- Needed: a fixed weight at the stern of an underwater vehicle, to balance the gripper at its bow.
- It must weigh at least 0.9 kg in sea water, with its centre 235 mm aft of the vehicle's middle.
- It stands on a flat plastic shelf that runs from 191 to 282 mm aft. Two M6 screws come up through the shelf, 235 mm aft and 40 mm either side of the centre line.
- Brackets stand on the shelf 66 mm either side of the centre line.
- The lower its mass lies, the better the vehicle rights itself.
- It stays in sea water for years. 40 a year.

A dense metal keeps the weight low and small. In 316 stainless steel, a block of 60 × 120 × 20 mm has 0.144 litres and weighs 0.144 × (8.0 − 1.025) = 1.0 kg in sea water. Aluminium would need about four times the volume, and plain steel would rust.

The block is sawn from 60 × 20 mm flat bar, so only its length is cut. Laid flat, it puts its centre just 10 mm above the shelf. Its 120 mm length leaves 6 mm to the bracket on each side, and its width stays well within the shelf.

Two M6 threads run right through, 80 mm apart, and take the screws from below. No nuts or clamps are needed on top.

The model, in CadQuery:

```python
"""Ballast. The origin is the middle of its underside, 235 mm aft of the vehicle's middle; x points aft, z up."""

import cadquery as cq

SIDES = (-1, 1)
BALLAST_SIZE = (60, 120, 20)
BALLAST_SCREW_Y = 40

BALLAST_HOLES = [(0, s * BALLAST_SCREW_Y) for s in SIDES]

result = (
    cq.Workplane("XY")
    .box(*BALLAST_SIZE, centered=(True, True, False))
    # M6 through; threads are plain, at the major diameter
    .faces(">Z")
    .workplane()
    .pushPoints(BALLAST_HOLES)
    .hole(6)
)
```
